This door closes a 370 x 510 mm control cabinet in a welding shop, keeps grinding dust out, and carries the operator's switches. With x from its middle, height from its lower edge and depth from its outer face, it takes 22 mm devices at (-68, 424) and (-68, 346); an isolator at (50, 385) with M4 screws on a 36 mm square; a lock with 20 mm barrels at (-125, 277) and (-125, 225) and M4 screws at heights 297 and 249; and, on its right edge, hinge leaves 18 mm wide with M4 screws at depth 8.5 and heights 22.5, 47.5, 462.5 and 487.5. These screws thread into a tapped steel strip, 16 x 9.53 mm, that is welded inside this edge from corner to corner. The cabinet's sealing lip lies 18 mm inside the outline at depth 7.6 and meets an 8 mm foam gasket, the cabinet's front is at depth 22, a stay on an angle welded behind the panel stops the door at 120 degrees, a 150 N pull on the open door must do no harm, and 60 are made a year.

Sheet steel DC01, 1.9 mm thick, is laser-cut with all the front holes, bent to a tray, welded at the corners and powder-coated. The tray covers the full 370 x 510 mm, and its flanges are 20 mm deep. That stops 2 mm short of the cabinet's front, gives the hinge leaves a seat over nearly their whole width, and stiffens the panel on all four sides.

The inner face lies at depth 1.9 mm, so the lip at 7.6 mm leaves 5.7 mm for the gasket and squeezes it by 2.3 mm.

The 22 mm devices get standard 22.3 mm holes, the lock's barrels 20.3 mm, the isolator's shaft 12 mm and the M4 screws 4.5 mm. The hinge holes in the right flange are drilled after bending, because the bend's own error would otherwise shift them against the cabinet, and before the tapped strip is welded in, so that the 4.5 mm drill spares its M4 threads.

Under the 150 N pull I estimate 160 MPa in the hinge flange, with local peaks at its ends above the typical yield of 200 MPa; this is to be tested.

CAD program (CadQuery, mm):

```python
"""Door. Its outer face is z = 0, its lower edge y = 0."""

import cadquery as cq

CAB_W = 370
CAB_H = 510
CAB_D = 280
SHEET, BEND_R, CORNER_GAP = 1.9, 1.9, 0.25
DOOR_D = 20
DOOR_GAP = 2
SHELL_D = CAB_D - DOOR_D - DOOR_GAP
HINGE_Z, HINGE_HOLES = (35, CAB_H - 35), (25, 25)
HINGE_Y = -SHELL_D - DOOR_GAP / 2
DEVICE_HOLE = 22.3  # IEC 60947-5-1
LAMP_AT, STOP_AT, ISOLATOR_AT, LOCK_AT = (-68, 424), (-68, 346), (50, 385), (-125, 277)
ISOLATOR_HOLES = 36
LOCK_KEY = 52
LOCK_SCREWS = (20, -28)
CLEARANCE = {4: 4.5, 6: 6.6, 8: 9, 10: 12, 12: 13.5, 16: 17.5}


def corners(pitches, centre=(0, 0)):
    return [(centre[0] + i * pitches[0] / 2, centre[1] + j * pitches[1] / 2) for i in (-1, 1) for j in (-1, 1)]


def folded(across, along, depth):
    """A sheet with its face at z = 0 and a flange bent down at each end of x."""

    def block(width, top, radius):
        return (
            cq.Workplane("XY", origin=(0, 0, -depth))
            .box(width, along, depth + top, centered=(True, True, False))
            .edges("|Y and >Z")
            .fillet(radius)
        )

    return block(across, 0, SHEET + BEND_R).cut(block(across - 2 * SHEET, -SHEET, BEND_R))


HINGE_SCREWS = [hole for z in HINGE_Z for hole in corners(HINGE_HOLES, (HINGE_Y, z))]
DOOR_HINGE_HOLES = [hole for hole in HINGE_SCREWS if hole[0] < HINGE_Y]
ISOLATOR_SCREWS = corners((ISOLATOR_HOLES, ISOLATOR_HOLES))
DOOR_HOLES = [(LAMP_AT, DEVICE_HOLE, [(0, 0)]), (STOP_AT, DEVICE_HOLE, [(0, 0)]),
              (ISOLATOR_AT, 12, [(0, 0)]), (ISOLATOR_AT, CLEARANCE[4], ISOLATOR_SCREWS),
              (LOCK_AT, 20.3, [(0, 0), (0, -LOCK_KEY)]), (LOCK_AT, CLEARANCE[4], [(0, y) for y in LOCK_SCREWS])]


def tray(width, length, depth):
    """Four flanges bent down from the face z = 0, for corners that are welded."""
    edge = SHEET + BEND_R
    box = folded(width, length - 2 * edge, depth).union(
        folded(length, width - 2 * edge, depth).rotate((0, 0, 0), (0, 0, 1), 90)
    )
    # the flanges run on to close the corners
    flanges = cq.Workplane("XY", origin=(0, 0, -edge))
    sides = flanges.rarray(width - SHEET, 1, 2, 1).rect(SHEET, length).extrude(edge - depth)
    ends = (
        flanges.rarray(1, length - SHEET, 1, 2)
        .rect(width - 2 * (SHEET + CORNER_GAP), SHEET)
        .extrude(edge - depth)
    )
    return box.union(sides).union(ends)


door = tray(CAB_W, CAB_H, DOOR_D).translate((0, CAB_H / 2, 0))
for at, diameter, places in DOOR_HOLES:
    door = door.cut(
        cq.Workplane("XY", origin=(*at, 0)).pushPoints(places).circle(diameter / 2).extrude(-SHEET)
    )
door = door.cut(
    cq.Workplane("YZ", origin=(CAB_W / 2, 0, 0))
    .pushPoints([(z, -CAB_D - y) for y, z in DOOR_HINGE_HOLES])
    .circle(CLEARANCE[4] / 2)
    .extrude(2 * SHEET, both=True)
)

result = door
```
